A floor robot drags a mop plate under its tail. This part stores the water on that plate and closes the channels that lead it to the cloth.

Datum: robot's middle at floor level; y to the rear, z up.
- Water: 120 g.
- Plate: ABS, top at z 5, rear edge on a radius of 188.8. Its slanted sides run from x ±120, y 81 to x ±143, y 124. A rib on it, 1.25 wide and 2 high, runs round just inside the tank's walls, to locate the tank for welding.
- Robot body: radius 160, with air vents from z 26 up. Plate and tank float a little against it.
- Open channels in the plate, 5 wide: at x ±52 from y 166 forward to y 39, and across at y 39 to x ±68.5. Wick pockets 8.4 across lie on the cross channel at x ±22 and ±66.
- Under the body there is 5 mm above the plate. The plate can rise by 3.5 mm, so only 1.5 mm is free.
- A thumb latch, 14 wide, at x 0, y 164.5, bends back to y 170. It hooks over a lug on the body, 16 wide, that reaches back to y 164.4.
- Filling: a silicone stopper with a 12.5 mm neck, pressed into a 12 mm hole, and a 17 mm cap. A valve in it lets air in as the water leaves.
- 100,000 a year, all watertight.

Only 1.5 mm is free under the body, so the water has to stand behind the tail. The tank is a crescent between radii 162 and 187.5, leaving 2 mm to the body for the float. On a flat floor its top, at z 27, hides only the lowest 1 mm of the vents.

Inside, it is 21.5 mm wide and 20 high along an arc of about 303 mm: 0.130 litre, less about 6 ml for the latch's notch and the draft, and 1.6 ml for the plate's rib. That leaves 122 ml, enough for the 120 g. A top at z 26, level with the foot of the vents, would leave only 116 ml.

I mould it in ABS, like the plate, so that the two can be welded. The plate serves as the floor, which leaves the tank open below and easy to core. Walls are 2 mm.

Flat arms, 12 mm wide and 1.4 thick, run forward over the channels and close them in the same weld. They cover the 8.4 mm pockets with 1.8 mm to spare on each side.

An ultrasonic weld between flat faces can't be trusted to hold water, so the tank's foot and the arms have a pointed ridge to melt, 0.4 mm high and 0.8 wide. It runs under the middle of the walls and 1 mm inside the arms' edges. So it encloses the tank, the channels and the pockets, clears the pockets by 0.4 mm, and never crosses a channel. The model shows it unmelted, down to z 4.6. Its section of 0.18 mm², spread over the 3.5 mm beside a channel, leaves a film of 0.05 mm; the arms have 0.1 mm to spare under the body.

A notch 19 mm wide, to y 170, frees the latch and clears the body's lug by 1.5 mm on each side. The 12 mm filler hole is in the top, beside it.

The model, in FreeCAD:

```python
"""Tank. Its flat arms are welded over the plate's grooves."""

import math
import FreeCAD as App
import Part
from FreeCAD import Vector

SIDES = (1, -1)  # left, right
THIN = 2.0
DRAFT = 1.0
BODY_R = 160.0
MOP_WING = (120.0, 81.0)
MOP_TIP_X = 143.0
MOP_R = 189.0
CLOTH_T = 3.0
PLATE_TOP = CLOTH_T + THIN
TANK_R, TANK_TOP, FILLER_AT, FILLER_D = 162.0, 27.0, (-32.0, 172.0), 12.0
WICK_Y = 39.0
GROOVE_X = 52.0
GROOVE_LID = (12.0, 1.4)
RIDGE, RIDGE_LEAN = (0.8, 0.4), 42.0  # melts in the weld: width and height, and the slope of its flanks
WICKS = [(s * x, WICK_Y) for x in (22.0, 66.0) for s in SIDES]
LATCH_Y = 164.5
LATCH_W = 14.0
LATCH_ROOM = 5.5


def between(x0, x1, y0, y1, r=0):
    """A rectangle with round corners, as a function of its inset and z."""
    def outline(inset, z):
        a0, a1, b0, b1 = x0 + inset, x1 - inset, y0 + inset, y1 - inset
        if not r:
            return Part.makePolygon([Vector(a0, b0, z), Vector(a1, b0, z), Vector(a1, b1, z),
                                     Vector(a0, b1, z), Vector(a0, b0, z)])
        q = r - inset
        corners = []
        for x, y, start in ((a1 - q, b1 - q, 0), (a0 + q, b1 - q, 90), (a0 + q, b0 + q, 180), (a1 - q, b0 + q, 270)):
            angles = [math.radians(start + turn) for turn in (0, 45, 90)]
            corners.append([Vector(x + q * math.cos(a), y + q * math.sin(a), z) for a in angles])
        edges = []
        for corner, following in zip(corners, corners[1:] + corners[:1]):
            edges.append(Part.Arc(*corner).toShape())
            edges.append(Part.LineSegment(corner[2], following[0]).toShape())
        return Part.Wire(edges)
    return outline


def crescent(less):
    """A crescent between the wings' slanted edges, as a function of its inset and z."""
    x0, y0 = MOP_WING
    along = Vector(MOP_TIP_X - x0, math.sqrt(MOP_R ** 2 - MOP_TIP_X ** 2) - y0, 0).normalize()
    inward = Vector(-along.y, along.x, 0)
    r = 5 - less
    r_out, r_in = MOP_R - 1.5 - less, TANK_R + less
    reach = Vector(x0 - 1.15 * (less + 1.5), y0, 0).dot(inward) + r

    def outline(inset, z):
        corners = []
        for radius, way in ((r_out - r, 1), (r_in + r, -1)):
            centre = inward * reach + along * math.sqrt(radius ** 2 - reach ** 2)
            to_arc, to_side = centre * (way / radius), inward * -1
            middle = (to_arc + to_side).normalize()
            corners.append([centre + u * (r - inset) + Vector(0, 0, z) for u in (to_arc, middle, to_side)])
        outer, inner = corners
        outer_m, inner_m = [[Vector(-p.x, p.y, p.z) for p in c] for c in corners]
        curves = [
            Part.Arc(outer[0], Vector(0, r_out - inset, z), outer_m[0]),
            Part.Arc(*outer_m),
            Part.LineSegment(outer_m[2], inner_m[2]),
            Part.Arc(*inner_m[::-1]),
            Part.Arc(inner_m[0], Vector(0, r_in + inset, z), inner[0]),
            Part.Arc(*inner),
            Part.LineSegment(inner[2], outer[2]),
            Part.Arc(*outer[::-1]),
        ]
        return Part.Wire([c.toShape() for c in curves])
    return outline


def drafted(outline, z0, z1, lean=0.0):
    """The outline at z0, drawn up or down to z1; its walls lean in on the way."""
    if not lean:
        return Part.Face(outline(0, z0)).extrude(Vector(0, 0, z1 - z0))
    inset = abs(z1 - z0) * math.tan(math.radians(lean))
    return Part.makeLoft([outline(0, z0), outline(inset, z1)], True, True)


def tank_body(less, z0, z1, lean):
    """A crescent behind the tail, between the wings' slanted edges."""
    half = LATCH_W / 2 + 2.5 + less  # room for the latch, and the stop behind it
    notch = between(-half, half, BODY_R - 20, LATCH_Y + LATCH_ROOM + less, 1 + less)
    return drafted(crescent(less), z0, z1, lean).cut(drafted(notch, z0, z1, -lean))


def waterway(wide, z0, z1, lean=0.0):
    """From the tank forward on both sides, and across over the wicks."""
    x = WICKS[-2][0] + wide / 2
    across = between(-x, x, WICK_Y - wide / 2, WICK_Y + wide / 2, wide / 2 - 0.1)
    arms = [between(s * GROOVE_X - wide / 2, s * GROOVE_X + wide / 2, WICK_Y, TANK_R + 4) for s in SIDES]
    body = drafted(across, z0, z1, lean)
    return body.multiFuse([drafted(arm, z0, z1, lean) for arm in arms]).removeSplitter()


def tank_room():
    return tank_body(THIN, PLATE_TOP, TANK_TOP - THIN, DRAFT)


def foot(less, z0, z1, lean):
    """Round the tank and its arms together, so far inside their edges."""
    arms = waterway(GROOVE_LID[0] - 2 * less, z0, z1, lean)
    return tank_body(less, z0, z1, lean).fuse(arms).removeSplitter()


def weld_ridge():
    """Drawn unmelted; it encloses all the water and crosses no groove."""
    (wide, high), middle = RIDGE, THIN / 2
    ridge = foot(middle - wide / 2, PLATE_TOP, PLATE_TOP - high, RIDGE_LEAN)
    return ridge.cut(foot(middle + wide / 2, PLATE_TOP, PLATE_TOP - high, -RIDGE_LEAN))


tank = tank_body(0, PLATE_TOP, TANK_TOP, DRAFT)
tank = tank.fuse(waterway(GROOVE_LID[0], PLATE_TOP, PLATE_TOP + GROOVE_LID[1])).removeSplitter()
tank = tank.cut(tank_room()).removeSplitter()
top = max(tank.Faces, key=lambda f: f.CenterOfMass.z)
tank = tank.makeFillet(0.8, top.OuterWire.Edges)

lead = 0.4
tank = tank.cut(Part.makeCylinder(FILLER_D / 2, THIN, Vector(*FILLER_AT, TANK_TOP - THIN)))
tank = tank.cut(Part.makeCone(FILLER_D / 2, FILLER_D / 2 + lead, lead, Vector(*FILLER_AT, TANK_TOP - lead)))
tank = tank.fuse(weld_ridge()).removeSplitter()

result = tank
Part.show(result)
```
